A camera box hangs beside the leaning mast of a field robot. One of these parts on each side of the mast's middle plane holds the box's back to the mast. That makes 20 a year.

- Datum: the box's lower bolt; x toward the mast, y up.
- Box: M6 bolts at (0, 0) and (0, 105), through lugs 50 mm wide.
- Mast: a 50 mm round tube with M6 bolts at (150.4, 0) and (169.9, 105.2).
- The box weighs about 1.5 kg. Its front face is 181 mm beyond the datum, away from the mast.
- A branch may catch that face and pull with 50 N in any direction.
- The camera's aim may change by 2 degrees at most when bolts are undone and done up again.
- Rain, sun and vibration.

Lugs and tube are both 50 mm wide, so a flat plate can lie against both. No bend is needed, and the aim depends on four holes cut in one pass of the laser.

The sideways pull is the hard case for a thin plate. At the box's face, about 331 mm from the lower mast bolt, 50 N makes 16.6 N m. The two plates stand 53 mm apart between their middles, so one takes it as a pull of about 310 N and the other as a push. For that, 3 mm of 5052 is ample.

I join all four bolts in a single plate, not in two links, because two links would let the box swing like a parallelogram. The edge runs 12 mm outside the bolt centres. The holes are 6.6 mm; their play can tilt the box by about 0.7 degrees either way, and the bolts' play in lugs and mast by about 1 degree more. From one end of the play to the other that is about 3.4 degrees, so the limit of 2 degrees is missed if the box is bolted up just as it happens to lie. It must hang by its own weight while the bolts are done up, which takes up the play the same way each time; whether the aim then keeps within 2 degrees is to be tested. The plate is anodised.

The part in FreeCAD (millimetres):

```python
"""Box plate."""

import math

import FreeCAD as App
import Part
from FreeCAD import Vector

RIB_T = 3
ANTENNA_X, ANTENNA_Y = -20, 905
FOOT_Z = 1020
FOOT_H = 55
PLATE_T = 8
MAST_LEAN = 10.5
MAST_BASE = (110, 64, 10)
BOX_W = 165
BOX_Y, BOX_Z = -1160, 1450  # its outer face and its underside
BOX_LUG_Z = (55, 160)
BOX_LUG_OUT = 16
CLEAR = {3: 3.4, 4: 4.5, 5: 5.5, 6: 6.6, 8: 9, 10: 11}  # ISO 273


def cos(angle):
    return math.cos(math.radians(angle))


MAST = App.Placement(
    Vector(ANTENNA_X, -ANTENNA_Y, FOOT_Z + FOOT_H + PLATE_T + MAST_BASE[2]),
    App.Rotation(Vector(1, 0, 0), -MAST_LEAN),
)
BOX_BOLTS = [round((BOX_Z + z - MAST.Base.z) / cos(MAST_LEAN)) for z in BOX_LUG_Z]  # along the mast


def on_mast(y, along):
    """(y, z) of a point that is given from the mast's foot."""
    p = MAST.multVec(Vector(0, y, along))
    return Vector(p.y, p.z, 0)


def link_plate(*holes, margin=12):
    """A flat plate round its bolt holes."""
    outline = Part.Face(Part.makePolygon([*holes, holes[0]])).makeOffset2D(margin)
    plate = outline.extrude(Vector(0, 0, RIB_T))
    return plate.cut([Part.makeCylinder(CLEAR[6] / 2, RIB_T, p) for p in holes])


BOX_LUGS = [Vector(BOX_Y + BOX_W + BOX_LUG_OUT, BOX_Z + z, 0) for z in BOX_LUG_Z]


def make_box_plate():
    return link_plate(*[p - BOX_LUGS[0] for p in (BOX_LUGS[0], on_mast(0, BOX_BOLTS[0]), on_mast(0, BOX_BOLTS[1]), BOX_LUGS[1])])


result = make_box_plate()
Part.show(result)
```
